A short circuit must trip the breaker at once. In each pole, the current's own field pulls an armature against this part. Depths count forward from the front face of a copper strap, heights from the axis of a stay rivet.

- Sit on the strap, which is 20 mm wide.
- Surround a brass conductor 14 mm wide, whose rear face is at depth 3, and the bimetal strip of the same width on its front. Neither may be touched: the conductor carries the current, and the strip must bend freely.
- Meet the closed armature at depth 9. The armature is 21 mm wide and reaches down to -3 mm.
- Let the 4 mm stay pass without contact.
- Stay below the armature's supports, which begin at 17.5 mm, in a chamber 25 mm wide.
- Pull the armature in at some 1,400 to 2,000 A.
- 60,000 a year.

The field needs an iron path round three sides of the conductor, with the armature closing the fourth. A channel does that, stamped and folded from mild steel of 2.5 mm and nickel plated. It is brazed to the strap.

It is 21 mm wide, like the armature, and 18 mm high. Its legs are 16 mm apart inside, which leaves 1 mm on each side of the conductor. The back ends 0.5 mm behind it. Both legs end at depth 9, so the armature closes flat on two pole faces of 2.5 × 18 mm.

The stay needs a hole of 4.8 mm in the back, just where the field crosses. A tongue, 12 mm wide, therefore extends the back downward by 4.5 mm. At the hole 18 + 4.5 - 4.8 = 17.7 mm of height remains, almost the full section.

The pull-in current is still to be tested.

CAD program (CadQuery, mm):

```python
"""Magnet yoke. Depth 0 is at y = -54 and grows with y; height 0 is at z = 20.5.
A channel round the brass conductor and its bimetal strip. It turns the open armature with 60 N mm at 1600 A peak and 80 at 2800 A, against 35 of the spring that holds it open,
and with 150 to 205 half way in, against 130 of that spring and the breaker's latch: it should trip at 1400 to 2000 A. A tongue leads the flux round the stay."""

import cadquery as cq

BAR_T = 3
RISER_Y = -55.5
STAY_Z = 20.5
STAY_HOLE_D = 4.8
STAY_TONGUE = (6, 13)
MAGNET_T, MAGNET_R, MAGNET_HALF, MAGNET_ZS = 2.5, 1.5, 10.5, (17.5, 35.5)
ARMATURE_AT = (-44, 42)
ARMATURE_T = 2

MAGNET_BACK, POLE_FACE = RISER_Y + BAR_T / 2, ARMATURE_AT[0] - ARMATURE_T / 2

inner, front = MAGNET_HALF - MAGNET_T, MAGNET_BACK + MAGNET_T
channel = (
    cq.Workplane("XY", origin=(0, 0, MAGNET_ZS[0]))
    .polyline([
        (-MAGNET_HALF, POLE_FACE),
        (-MAGNET_HALF, MAGNET_BACK),
        (MAGNET_HALF, MAGNET_BACK),
        (MAGNET_HALF, POLE_FACE),
        (inner, POLE_FACE),
        (inner, front),
        (-inner, front),
        (-inner, POLE_FACE),
    ])
    .close()
    .extrude(MAGNET_ZS[1] - MAGNET_ZS[0])
    .edges("|Z").edges(">>Y[1]").fillet(MAGNET_R)
    .edges("|Z").edges("<Y").fillet(MAGNET_R + MAGNET_T)
)

tongue = (
    cq.Workplane("XY", origin=(0, MAGNET_BACK, STAY_TONGUE[1]))
    .box(2 * STAY_TONGUE[0], MAGNET_T, MAGNET_ZS[0] - STAY_TONGUE[1], centered=(True, False, False))
    .edges("|Y").edges("<Z").fillet(3)
)

stay_hole = (
    cq.Workplane("XZ", origin=(0, MAGNET_BACK, STAY_Z))
    .circle(STAY_HOLE_D / 2)
    .extrude(-MAGNET_T)
)

result = channel.union(tongue).cut(stay_hole)
```
